Design the pull-up carrying handle of an 11.5 kg bench pump.

- It stows in a hollow aluminium frame, 110 mm wide. Datum: middle of the frame's top.
- The top has two slots, 6 mm across the thickness and 14.1 mm wide, centred 41.8 mm either side of the middle. Ribs 32 mm below the top bear outward, their inner faces about 44.3 mm from the middle. There is 100 mm of free depth.
- Two 5 mm screws cross the slots from the sides, 7 mm below the top. They must keep the handle captive and carry the lift.
- Pipe clamps in front overhang at 13 mm above the top, so the stowed handle stays below that.
- Raised, it gives at least 35 mm of finger height.
- Load: 120 N upward, at times at one end only.
- It drops back by itself. 4,000 a year.

The handle has to vanish under the clamps and still take a hand, so it is a bar on two long straps, moulded in one piece of PA6-GF30. Stowed it stands 10.5 mm high. It rises 40 mm, which leaves 42.5 mm under the bar.

Each strap is 13.5 x 5 mm at the top and reaches 76 mm down. Raised, it still ends 36 mm below the top, past the guiding rib, so it is held at two heights. A 45 mm slot gives the 5 mm screw its 40 mm of travel. At the slot's lower end about 29 mm² of strap is left: 120 N on one side makes 4.1 MPa.

The bar is hollow from below with a 2.6 mm rib along its middle, which keeps the walls near 3 mm. The straps taper by 0.5° for the mould, and side cores form the slots. The end caps leave 74 mm for the fingers, less than a broad hand needs.

CAD program (FreeCAD, mm):

```python
"""Handle."""

import math

import FreeCAD as App
import Part
from FreeCAD import Vector

HALF = 55
HANDLE_H = 10.5
LIFT = 40
CAP_W, CAP_L, BAR_W, BAR_GAP = 15, 18, 13.5, 2.5
STRAP_Y, STRAP_W, STRAP_T, STRAP_L = 41.5, 13.5, 5, 76
STOP_DROP, STRAP_SLOT = 7, 5.4


def join_arcs(arcs):
    """Closed wire of arcs in order, with straight lines between them."""
    edges = []
    for arc, following in zip(arcs, arcs[1:] + arcs[:1]):
        edges += [arc, Part.makeLine(arc.Vertexes[-1].Point, following.Vertexes[0].Point)]
    return Part.Wire(edges)


def rounded_rectangle(width, length, radius, z):
    x, y = width / 2 - radius, length / 2 - radius
    corners = [(x, y), (-x, y), (-x, -y), (x, -y)]
    return join_arcs([
        Part.makeCircle(radius, Vector(cx, cy, z), Vector(0, 0, 1), 90 * i, 90 * (i + 1))
        for i, (cx, cy) in enumerate(corners)
    ])


def tapered_block(width, length, radius, height, taper):
    """Rounded rectangle at z = 0, drawn in by the taper towards z = height."""
    inset = abs(height) * math.tan(math.radians(taper))
    base = rounded_rectangle(width, length, radius, 0)
    end = rounded_rectangle(width - 2 * inset, length - 2 * inset, radius - inset, height)
    return Part.makeLoft([base, end], True, True)


def rectangle(width, length, z):
    x, y = width / 2, length / 2
    return Part.makePolygon([
        Vector(-x, -y, z), Vector(x, -y, z), Vector(x, y, z), Vector(-x, y, z), Vector(-x, -y, z)
    ])


def round_top(prism, radius, along):
    """Fillet the top edges that run in the given direction."""
    top = prism.BoundBox.ZMax
    edges = [
        e for e in prism.Edges
        if e.CenterOfMass.z > top - 0.01 and abs(e.tangentAt(e.FirstParameter).dot(along)) > 0.99
    ]
    return prism.makeFillet(radius, edges)


def handle_slot(side):
    depth = 40
    width = STRAP_SLOT - 0.3
    y = (LIFT + 5 - width) / 2
    wires = []
    for z in (0, depth):
        radius = width / 2 + z * math.tan(math.radians(0.5))
        wires.append(join_arcs([
            Part.makeCircle(radius, Vector(0, y, z), Vector(0, 0, 1), 0, 180),
            Part.makeCircle(radius, Vector(0, -y, z), Vector(0, 0, 1), 180, 360),
        ]))
    slot = Part.makeLoft(wires, True, True)
    place = App.Placement(
        Vector(0, side * (STRAP_Y - STRAP_T / 2), -STOP_DROP - LIFT / 2),
        App.Rotation(Vector(1, 0, 0), -90 * side),
    )
    return slot.transformed(place.toMatrix())


def make_handle():
    ends = [Vector(0, side * (HALF - CAP_L / 2), 0) for side in (-1, 1)]

    cap = tapered_block(CAP_W, CAP_L, 2.5, HANDLE_H, 2)
    crown = Part.makeBox(CAP_W + 1, 2 * CAP_L, HANDLE_H, Vector(-(CAP_W + 1) / 2, -CAP_L, 0))
    cap = cap.common(round_top(crown, 6, Vector(0, 1, 0)))

    bar_half = HALF - CAP_L + 3
    bar_top = HANDLE_H - 0.4
    top_half = BAR_W / 2 - (bar_top - BAR_GAP) / math.tan(math.radians(88))
    profile = Part.makePolygon([
        Vector(-BAR_W / 2, -bar_half, BAR_GAP),
        Vector(BAR_W / 2, -bar_half, BAR_GAP),
        Vector(top_half, -bar_half, bar_top),
        Vector(-top_half, -bar_half, bar_top),
        Vector(-BAR_W / 2, -bar_half, BAR_GAP),
    ])
    bar = Part.Face(profile).extrude(Vector(0, 2 * bar_half, 0))
    bar = round_top(bar, 4.5, Vector(0, 1, 0))
    handle = bar.multiFuse([cap.translated(end) for end in ends]).removeSplitter()

    side = Part.makeBox(2 * CAP_W, 2 * HALF, HANDLE_H + 0.2, Vector(-CAP_W, -HALF, 0))
    handle = handle.common(round_top(side, 4, Vector(1, 0, 0)))

    # hollow underneath
    handle = handle.cut(tapered_block(BAR_W - 6, 2 * HALF - 6, 1.5, HANDLE_H - 3.5, 3))

    # rib, for four times the pump's weight
    rib_h = HANDLE_H - BAR_GAP - 3
    spread = rib_h * math.tan(math.radians(2))
    rib = Part.makeLoft([
        rectangle(2.6, 2 * STRAP_Y, BAR_GAP),
        rectangle(2.6 + 2 * spread, 2 * STRAP_Y + 2 * spread, BAR_GAP + rib_h),
    ], True, True)
    handle = handle.fuse(rib).removeSplitter()

    # straps that slide in the frame
    strap = tapered_block(STRAP_W, STRAP_T, 1.6, 3.3 - HANDLE_H - STRAP_L, 0.5)
    straps = [strap.translated(Vector(0, y, HANDLE_H - 3.3)) for y in (-STRAP_Y, STRAP_Y)]
    handle = handle.multiFuse(straps).removeSplitter()

    for side in (-1, 1):
        handle = handle.cut(handle_slot(side))
    return handle.removeSplitter()


result = make_handle()
Part.show(result)
```
